A tracked mower carries each track's wheels in a steel channel beam that hangs beside the body, and this part joins the beam to the body's 4 mm side plate, two per side, 4,000 a year. Measure outward from the plate's outer face and up from the floor. The plate's lower edge is at 125 mm. The beam's inner wall stands 36 mm out, its top lies at 165 mm, and it is 108 mm wide with 7 mm outside bends. Stay below 310 mm at the plate, where a gearbox comes through, and let the outline fall away quickly outward, because the track runs overhead from 15 mm out. The worst load is 3.2 kN upward at the track's centre, 90 mm out, with side loads from turning on top. Mud and water reach it all day.

The load sits 90 mm outside a thin plate, so the joint has to be tall where it meets that plate. A 6 mm S235 plate, laser-cut and welded in, stands on edge across the gap. Its root runs from 130 to 290 mm, which spreads 288 N m over 160 mm of weld; the lowest 5 mm of the side plate stay free.

The part fits against the beam's inner wall and then runs across its top to 132 mm out, ending before the outer bend. Above the beam the edge sweeps down in a 50 mm radius: it keeps clear of the track and avoids a sharp inside corner. The notch for the beam is rounded too: cut square, it would stand up to 2.9 mm off the beam's 7 mm bend, which would interrupt the weld and let mud in. Its 6 mm radius leaves a gap of 0.4 mm that the weld closes. Beside the beam's inner wall about 84 mm of height remains, so 3.2 kN at 54 mm gives 24 MPa in plain bending. Just past that wall only 49.3 mm stand above the beam; if the part carries the same moment there alone, it sees 71 MPa. Farther out the edge must not drop much faster than the moment. With the corner that the 50 mm radius rounds at 48 mm out and 180 mm up, and the outer end at 170 mm, 13.6 mm of height under 70 N m would see 380 MPa, 68 mm out, and S235 yields at 235 MPa. The beam's 3 mm top takes a share, but how much is not known. So that corner lies 40 mm out and 200 mm up, and the outer end at 180 mm. Alone, the part then sees at most 102 MPa, 56 mm out, where 32.7 mm of height carry 109 N m. At 15 mm out, where the track begins, the edge is down to 264 mm, as low as the weaker form's. Twist of the beam adds to that locally, so the free edge and the notch's corner are the places to measure.

The model, in CadQuery:

```python
"""Beam gusset. x runs outward from the side plate, y is the height."""

import cadquery as cq

BODY_Y = 300  # outer face of the side plates
KEEL_Z = 125
TRACK_Y = 390
BEAM_W = 108
BEAM_TOP = 165
GUSSET_T, GUSSET_TOP, GUSSET_TOE, GUSSET_WAIST = 6, 290, 432, (40, 200, 50)
GUSSET_END, NOTCH_R = 15, 6  # height of the outer end above the beam; the notch's corner, just under the beam's 7 mm bend

gap, toe = TRACK_Y - BEAM_W / 2 - BODY_Y, GUSSET_TOE - BODY_Y
waist_x, waist_y, waist_r = GUSSET_WAIST

gusset = (
    cq.Workplane("XY")
    .polyline([
        (5, GUSSET_TOP),
        (0, GUSSET_TOP),
        (0, KEEL_Z + 5),
        (gap, KEEL_Z + 5),
        (gap, BEAM_TOP),
        (toe, BEAM_TOP),
        (toe, BEAM_TOP + GUSSET_END),
        (waist_x, waist_y),
    ])
    .close()
    .extrude(GUSSET_T / 2, both=True)
    .edges("|Z")
    .edges(cq.selectors.NearestToPointSelector((gap, BEAM_TOP, 0)))
    .fillet(NOTCH_R)
    .edges("|Z")
    .edges(cq.selectors.NearestToPointSelector((waist_x, waist_y, 0)))
    .fillet(waist_r)
)

result = gusset
```
